There's a gap in the wing where it crosses the flying boat's pylon, and the rear of it needs closing. Distances are aft of the wing's leading edge, heights from that edge. Two 6 mm plywood cheeks, 44 apart inside, end at 228 mm, where they span heights -13 to +23. The wing panels begin 28.2 either side of the centreline. Their outside is at +26 and -15 at 228 mm. The upper skins run on to 286 mm, where they lie at +14; the lower ones stop at 240. The stowed flaps start at 247 mm, reach up to +9.5 and nearly meet at the centreline, so leave them free to swing down and aft. Air load is small, spray constant. Four a year.

The piece continues the wing's own section across 56 mm, which leaves 0.2 mm to each panel. That shape, with a tongue and a thin lip on one body, is quick to sinter in PA12, and paint finishes it.

The front is a solid wall, 12 mm thick and the full depth of the wing. It closes the end of the pylon box and gives the glue a face on both cheeks. A tongue 43.8 wide and 28 high reaches 10 mm in between the cheeks and holds the part sideways while the glue sets. Nothing sets its height: pack it so that the wall's underside stands 2.4 mm below the cheeks' lower edges, and tape it there until the glue is hard.

Behind the wall only the upper surface carries on, as a 2 mm lip out to 286 mm, in line with the upper skins. It passes about 3 mm over the stowed flaps. Everything below it is left open, so the flaps can drop without touching.

CAD program (FreeCAD, mm):

```python
"""Centre fairing. Closes the wing between the two roots, behind the cheeks.

x to starboard from the centreline, y forward, z up; the wing's leading edge lies at y = -130, z = 645.
"""

import math
import FreeCAD as App
import Part
from FreeCAD import Vector

GLUE = 0.1


def slab(x=(-3000, 3000), y=(-3000, 3000), z=(-3000, 3000)):
    return Part.makeBox(x[1] - x[0], y[1] - y[0], z[1] - z[0], Vector(x[0], y[0], z[0]))


def across(outline, x0=-3000, x1=3000):
    """An outline of the side view (y, z), extruded along x."""
    face = Part.Face(Part.Wire([curve.toShape() for curve in outline]))
    return face.translated(Vector(x0, 0, 0)).extrude(Vector(x1 - x0, 0, 0))


WING = (-130, 645, 380, 0.145, 0.04, 2)
FOIL_STEPS = (0.76, 0.825, 0.89)  # root of the chord's fraction: the arc that spans the fairing


def foil_point(foil, s, wall=0.0):
    """Point of the side view at s, which runs from -1 (trailing edge, below) over 0 (nose) to 1."""
    y, z, chord, thick, camber, incidence = foil

    def at(s):
        x = s * s
        half = 5 * thick * (0.2969 * abs(s) - 0.126 * x - 0.3516 * x ** 2 + 0.2843 * x ** 3 - 0.1015 * x ** 4)
        mean = camber * ((0.8 * x - x * x) / 0.16 if x < 0.4 else (0.2 + 0.8 * x - x * x) / 0.36)
        return Vector(0, y - x * chord, z + chord * (mean - x * math.tan(math.radians(incidence)) + math.copysign(half, s)))

    way = at(s + 1e-5) - at(s - 1e-5)
    way.normalize()
    return at(s) + Vector(0, -way.z, way.y) * wall


PLY = 6
CHEEK_X = 22  # inner faces of the two pylon cheeks
ROOT_X = CHEEK_X + PLY + 0.2
UPPER_END = -416
LOWER_END = -370

# The wing's section between the two ends of the fairing
upper = [foil_point(WING, s) for s in FOIL_STEPS]
lower = [foil_point(WING, -s) for s in reversed(FOIL_STEPS)]
fairing = across([
    Part.Arc(*upper),
    Part.LineSegment(upper[-1], lower[0]),
    Part.Arc(*lower),
    Part.LineSegment(lower[-1], upper[0]),
], 0.2 - ROOT_X, ROOT_X - 0.2)
fairing = fairing.common(slab(y=(UPPER_END, -358 - GLUE)))

# Behind LOWER_END only the upper skin stays, 2 thick
inner = [foil_point(WING, s, 2) for s in FOIL_STEPS]
aft = Vector(0, inner[-1].y, 600)
front = Vector(0, inner[0].y, 600)
hollow = across([
    Part.Arc(*inner),
    Part.LineSegment(inner[-1], aft),
    Part.LineSegment(aft, front),
    Part.LineSegment(front, inner[0]),
])
fairing = fairing.cut(hollow.common(slab(y=(-500, LOWER_END))))

# Tongue between the cheeks
fairing = fairing.fuse(slab((GLUE - CHEEK_X, CHEEK_X - GLUE), (-360, -348), (636, 664)))

result = fairing.removeSplitter()
Part.show(result)
```
